An outdoor electrical cabinet has an opening in its back for conduits that come through the wall. This part closes it and offers the conduit entries.

- The opening is 192 wide and 138 high (mm). Take its middle as datum.
- Six M5 tapped holes surround it, at x = -104, 0 and 104, y = ±77. The part goes on from inside.
- Four entries, each for 1, 1¼, 1½ or 2 in conduit: holes of 34.5, 43.5, 50 or 62.5, chosen on site with hand tools.
- Entry centres at least 80 apart, so that locknuts clear each other. Every entry must lie within the opening.
- Unused entries stay shut.
- Conduits are earthed through this part to the cabinet.
- 3,000 a year.

Four entries in a square grid don't fit: at 80 mm pitch two rows of 62.5 mm holes need 142.5 mm, and the opening has 138. I stagger the rows. They lie 71.4 mm apart, neighbours are still at least 82 mm apart, and the holes span 134 mm.

The holes fit the plain opening, but the outside locknuts of 2 in conduits don't. They are about 75 mm across and reach 73.2 mm above or below the middle, where the plain opening ends at 69, so they catch on the cabinet's back by 4 mm and can't seat on the plate. I therefore ask the cabinet's designer for a round relief of 78 mm diameter in the opening about each entry's centre. The plate still laps these by 10 mm, and the screws stay where they are: the nearest tapped hole keeps 4.6 mm of metal beside it. The staggered entries meet the reliefs only if the plate isn't put in back to front; the bare spots for the screw heads show which face belongs inside. The model below has only the plate.

The part is a flat plate of 1.5 mm galvanised steel, 224 x 170 mm, which laps the opening by 16 mm all round, but for the reliefs, and has six 5.5 mm holes. A laser cuts the outline and also the knockouts, so no knockout tooling is needed. Each circle is slit 0.15 mm wide, every arc from a 1.2 mm start hole. The middle slug hangs on two 4 mm ties and twists out; each ring round it has four ties of 2 mm, turned 45° from those of the next, so that one ring can go while the next stays. The plate is coated, but left bare under the screw heads for the earth path.

The model, in CadQuery:

```python
"""Knockout plate."""

import cadquery as cq

SIDES = (-1, 1)
SHEET = 1.5  # 16 gauge
BEND = 2 * SHEET  # radius of the plate's corners
CLEAR = {4: 4.5, 5: 5.5, 6: 6.6, 8: 9, 10: 10.5}
KNOCKOUT_SLIT, KNOCKOUT_START, SLUG_TIES, RING_TIES = 0.15, 1.2, (2, 4), (4, 2)  # one kerf wide, from a start hole; number and width of the ties
KO_REAR = (62.5, 50, 43.5, 34.5)
KO_PLATE_W = 224
KO_PLATE_H = 170
KO_PLATE_LAP = 16
KO_REAR_AT = [(-62, -35.7), (20.5, -35.7), (-20.5, 35.7), (62, 35.7)]  # seen from inside; the cabinet's opening needs a round relief of 78 about each, for the locknuts
KO_PLATE_SCREWS = [(i * (KO_PLATE_W - KO_PLATE_LAP) / 2, j * (KO_PLATE_H - KO_PLATE_LAP) / 2) for j in SIDES for i in (-1, 0, 1)]


def knockouts(sheet, spots, diameters):
    """Concentric knockouts in a sheet that lies on z = 0, slit through but for their ties. The middle slug twists out on two; each ring has four, between those of the next."""
    for k, d in enumerate(reversed(diameters)):
        count, tie = RING_TIES if k else SLUG_TIES
        ties = (
            cq.Workplane("XY")
            .polarArray(d / 2, 45 * k, 360, count)
            .rect(tie, tie)
            .extrude(SHEET)
        )
        starts = (
            cq.Workplane("XY")
            .polarArray((d - KNOCKOUT_SLIT) / 2, 45 * k + 180 / count, 360, count)
            .circle(KNOCKOUT_START / 2)
            .extrude(SHEET)
        )
        slits = (
            cq.Workplane("XY")
            .circle(d / 2)
            .circle(d / 2 - KNOCKOUT_SLIT)
            .extrude(SHEET)
            .cut(ties)
            .union(starts)
        )
        for x, y in spots:
            sheet = sheet.cut(slits.translate((x, y, 0)))
    return sheet


plate = (
    cq.Workplane("XY")
    .box(KO_PLATE_W, KO_PLATE_H, SHEET, centered=(True, True, False))
    .edges("|Z")
    .fillet(BEND)
    .faces(">Z")
    .workplane(origin=(0, 0, SHEET))
    .pushPoints(KO_PLATE_SCREWS)
    .hole(CLEAR[5])
)

result = knockouts(plate, KO_REAR_AT, KO_REAR)
```
